Four of these, all alike, make one hubless wheel of a 100 g toy robot that rolls on two such wheels. Datum: wheel axis, z = 0 at the inboard face. Millimetres.

- Floor: 49 from the axis.
- Drive: a 12-tooth sprocket inside the ring, module 2.2, 20°, axis 26.4 from the datum, tip radius 14.3, teeth from z 0 to 2.7. It must turn the ring 3:1.
- Beside its teeth the sprocket has a smooth drum, radius 11.55, to z 6.3. It carries the weight.
- Two idlers, radius 11.2, run inside the ring with axes 26.6 from the datum, between z 3.9 and 5.7.
- Fixed guides at z −0.4; a turning disc at z 6.3.
- Sprocket tooth force at stall: 0.65 N.
- Joined and parted by hand, no tools. Each piece fits a pocket 85 × 60 × 30.
- It should take the range's pins, for 3.5 holes. They are acetal, 3.54 thick.
- 1,600,000 a year.

With 1.6 million a year, one shape for all four quarters is worth a more intricate end. Each segment laps under its neighbour at one end and over it at the other, by 10 degrees. A 3 mm peg locates the lap. A hook with a 0.3 barb latches it, and a twist frees it. With its laps a segment is 75 × 25 × 6, so it fits the pocket.

The ring's thickness is shared. The inboard 3 mm carry the teeth, 36 to the full ring for 3:1. The outboard 3 mm are a smooth band of 38 radius, on which the drum and idlers run, so the teeth never carry the weight.

ABS is moulded with pockets 4.7 deep in the outboard face, which leaves a 1.3 floor and avoids thick sections round the five pin holes. The gate sits in a notch 0.6 deep in the inboard half of the tread; the outboard half rolls on past it. The sides of the hook lean 4 degrees for the steel that forms its barb.

The pin holes grip on a short land only. In a plain 3.5 hole through the full 6, a 3.54 pin presses on the 1.2 walls with about 9 MPa; at a friction of 0.2 it takes some 115 N to push in or draw, too much for fingers. So each hole has a land of 3.5 at mid-depth, 0.6 long, and is opened to 3.6 on both sides of it. From there 0.6 degrees of draft widen it to 3.66 at the faces, so that a core draws out each way. The unpressed wall on both sides braces so short a land and about doubles the pressure, so the range's pins grip on it with 20 to 30 N.

The part in CadQuery (millimetres):

```python
"""Ring segment. Teeth on the inboard half, the smooth band outboard; one end laps under its neighbour, the other over. A peg locates each lap, and a hook latches it."""

import math
import cadquery as cq

DRAFT = 1
DEEP_DRAFT = 0.6  # in the pin holes
DEEP_SLOPE = math.tan(math.radians(DEEP_DRAFT))
SHUT_OFF = 4  # on the edges along which a mould's steel shuts on steel
SHUT_SLOPE = math.tan(math.radians(SHUT_OFF))
THIN = 1.2
LEAD_IN = 0.3
SLIP = 0.1  # clearance where one piece only lies in another
PLAY = 0.2  # running clearance
SLIT = 1  # frees a spring
PEG_FIT = 0.03  # interference of moulded pegs and sockets
LAND = 0.6
GATE_NOTCH = (2.6, 0.6)  # keeps an edge gate's stub under a rolling face
HOLE_D = 3.5  # the kit's pin hole, on its land
HOLE_RELIEF_D = 3.6  # beside the land, clear of the 3.54 pin
RING_R = 49
RING_BORE_R = 38  # the smooth band that sprocket and idlers run on
RING_T = 6
SEGMENTS = 4
LAP_ANGLE = 10
SEAM_ANGLE = 0.06
RING_HOLE_R = 45.3
RING_HOLE_ANGLES = (-36, -15.5, 0, 15.5, 36)
RING_POCKET_R = (42.3, 47.8)
RING_POCKET_DEPTH = 4.7
RING_BAND_R = (39, 41.3)
RING_BAND_DEPTH = 1.2
LAP_PEG_D = 3
LAP_PEG_ANGLE = 44
LAP_POCKET_DEPTH = 1.4
LAP_HOOK = (3.5, 1, 0.8)  # width at the root, thickness at root and tip
LAP_BARB = 0.3
LAP_CATCH = 1.4  # the ledge, over the inboard face
PRESSURE_ANGLE = 20
RING_MODULE = 2.2
RING_TEETH = 36
RING_TIP_R = 38.3
RING_ROOT_R = 41
RING_GAP = 3.15  # between two teeth, on the pitch circle


def polar(radius, angle):
    return (radius * math.cos(math.radians(angle)), radius * math.sin(math.radians(angle)))


def sector(inner, outer, start, end, z=0, inset=0):
    """Part of a ring, between two angles; inset moves all four sides inward."""
    inner, outer = inner + inset, outer - inset
    inner_turn, outer_turn = (math.degrees(math.asin(inset / radius)) for radius in (inner, outer))
    middle = (start + end) / 2
    return (
        cq.Workplane("XY", origin=(0, 0, z))
        .moveTo(*polar(inner, start + inner_turn))
        .lineTo(*polar(outer, start + outer_turn))
        .threePointArc(polar(outer, middle), polar(outer, end - outer_turn))
        .lineTo(*polar(inner, end - inner_turn))
        .threePointArc(polar(inner, middle), polar(inner, start + inner_turn))
        .close()
    )


def peg(hole_d, length):
    """Stands on z = 0; it grips on the land at its root."""
    root = (hole_d + PEG_FIT) / 2
    tip = (hole_d - SLIP) / 2
    return (
        cq.Workplane("XZ")
        .polyline([(0, 0), (root, 0), (root, LEAD_IN + LAND), (tip, length - LEAD_IN), (tip - LEAD_IN, length), (0, length)])
        .close()
        .revolve(360, (0, 0), (0, 1))
    )


def pin_hole(depth):
    """The room of a pin hole, from z = 0: a short land at mid-depth grips the pin, and the hole is relieved and drafted from there to both faces."""
    radius, relief, run = HOLE_D / 2, HOLE_RELIEF_D / 2, (depth - LAND) / 2
    mouth = relief + run * DEEP_SLOPE
    return (
        cq.Workplane("XZ")
        .polyline([(0, 0), (mouth, 0), (relief, run), (radius, run), (radius, depth - run), (relief, depth - run), (mouth, depth), (0, depth)])
        .close()
        .revolve(360, (0, 0), (0, 1))
    )


def gear_outline(teeth, module, root_r, tip_r, thick):
    """Involute teeth, the first on +x; thick is measured on the pitch circle."""
    pitch_r, alpha = module * teeth / 2, math.radians(PRESSURE_ANGLE)
    base_r = pitch_r * math.cos(alpha)
    middle_r = 0.6 * root_r + 0.4 * tip_r

    def flank(radius, side, centre):
        roll = math.acos(base_r / radius)
        return polar(radius, centre + side * math.degrees(thick / 2 / pitch_r + math.tan(alpha) - alpha - math.tan(roll) + roll))

    pitch = 360 / teeth
    outline = cq.Workplane("XY").moveTo(*flank(root_r, -1, 0))
    for tooth in range(teeth):
        centre = tooth * pitch
        outline = (
            outline.threePointArc(flank(middle_r, -1, centre), flank(tip_r, -1, centre))
            .threePointArc(polar(tip_r, centre), flank(tip_r, 1, centre))
            .threePointArc(flank(middle_r, 1, centre), flank(root_r, 1, centre))
            .threePointArc(polar(root_r, centre + pitch / 2), flank(root_r, -1, centre + pitch))
        )
    return outline.close()


LAP_NEAR, LAP_FAR = (180 / SEGMENTS + end * LAP_ANGLE / 2 - SEAM_ANGLE for end in (-1, 1))
HOOK_R = sum(RING_POCKET_R) / 2


def at_lap_end(body, angle):
    """Places a body on the segment's end face at that angle, in the hook's middle: x outward, y round the ring."""
    return body.translate((HOOK_R, 0, 0)).rotate((0, 0, 0), (0, 0, 1), angle)


def lap_hook():
    """Hangs from the top of the over-lap, flush with its end; its barb clicks under the neighbour's ledge, and a twist frees it again."""
    width, root, tip = LAP_HOOK
    seam = 2 * HOOK_R * math.radians(SEAM_ANGLE)
    barb = seam + LAP_BARB
    top = RING_T - THIN
    hook = (
        cq.Workplane("YZ")
        .polyline([(-root, top), (-tip, PLAY), (-0.1, PLAY), (barb, LAP_CATCH - 0.35), (barb, LAP_CATCH - 0.25), (0, LAP_CATCH + 0.03), (0, top)])
        .close()
        .extrude(width / 2, both=True)
    )
    # its sides lean, for the steel that forms the barb
    foot = width / 2 - top * SHUT_SLOPE
    sides = (
        cq.Workplane("XZ")
        .polyline([(-foot, 0), (foot, 0), (width / 2, top), (-width / 2, top)])
        .close()
        .extrude(2 * root, both=True)
    )
    return hook.intersect(sides)


def lap_hook_room():
    """Frees the hook inside the over-lap."""
    return cq.Workplane("XY", origin=(0, 0, RING_T / 2)).box(
        LAP_HOOK[0] + 2 * SLIT, 2 * (LAP_HOOK[1] + SLIT), RING_T / 2 - THIN, centered=(True, True, False)
    )


joint, half, near, far = 180 / SEGMENTS, RING_T / 2, LAP_NEAR, LAP_FAR
rib = math.degrees((HOLE_D / 2 + THIN) / RING_HOLE_R)

teeth_room = (
    gear_outline(RING_TEETH, RING_MODULE, RING_TIP_R, RING_ROOT_R, RING_GAP)
    .extrude(half)
    .rotate((0, 0, 0), (0, 0, 1), -joint - LAP_ANGLE / 2)
)
inboard = sector(RING_BORE_R, RING_R, -far, near).extrude(half).cut(teeth_room)
segment = sector(RING_BORE_R, RING_R, -near, far, half).extrude(half).union(inboard)
segment = (
    segment.edges("%CIRCLE")
    .filter(lambda e: abs(e.radius() - RING_R) < 0.01 and abs(e.Center().z - half) > 1)
    .chamfer(0.4)
)

draft_inset = RING_POCKET_DEPTH * math.tan(math.radians(DRAFT))
for start, end in zip(RING_HOLE_ANGLES, RING_HOLE_ANGLES[1:]):
    mouth = sector(*RING_POCKET_R, start + rib, end - rib, RING_T).val()
    floor = sector(*RING_POCKET_R, start + rib, end - rib, RING_T - RING_POCKET_DEPTH, draft_inset).val()
    segment = segment.cut(cq.Workplane(obj=cq.Solid.makeLoft([mouth, floor], True)))
segment = segment.cut(sector(*RING_POCKET_R, RING_HOLE_ANGLES[-1] + rib + 1, far - 4, RING_T).extrude(-LAP_POCKET_DEPTH))
segment = segment.cut(sector(*RING_BAND_R, 1.5 - near, far - 1.5, RING_T).extrude(-RING_BAND_DEPTH))

for angle in RING_HOLE_ANGLES:
    segment = segment.cut(pin_hole(RING_T).translate((*polar(RING_HOLE_R, angle), 0)))
segment = (
    segment.copyWorkplane(cq.Workplane("XY", origin=(0, 0, half)))
    .pushPoints([polar(RING_HOLE_R, LAP_PEG_ANGLE - 2 * joint)])
    .cskHole(LAP_PEG_D, LAP_PEG_D + 2 * LEAD_IN, 90, half)
)
segment = segment.union(
    peg(LAP_PEG_D, half - PLAY)
    .rotate((0, 0, 0), (1, 0, 0), 180)
    .translate((*polar(RING_HOLE_R, LAP_PEG_ANGLE), half))
)

segment = segment.cut(at_lap_end(lap_hook_room(), far)).union(at_lap_end(lap_hook(), far))

# the window for the neighbour's hook, and the recess under the ledge
window_l = LAP_HOOK[1] + LAP_BARB + PLAY
window = cq.Workplane("XY", origin=(0, -window_l, 0)).box(LAP_HOOK[0] + 2 * PLAY, window_l, half, centered=(True, False, False))
recess = cq.Workplane("XY").box(LAP_HOOK[0] + 2 * PLAY, LAP_BARB + SLIP, LAP_CATCH, centered=(True, False, False))
segment = segment.cut(at_lap_end(window, -near)).cut(at_lap_end(recess, -near))

# the outboard half of the tread rolls on past the gate
segment = segment.cut(
    cq.Workplane("XY", origin=(RING_R, 0, 0)).box(2 * GATE_NOTCH[1], GATE_NOTCH[0], half, centered=(True, True, False))
)

result = segment
```
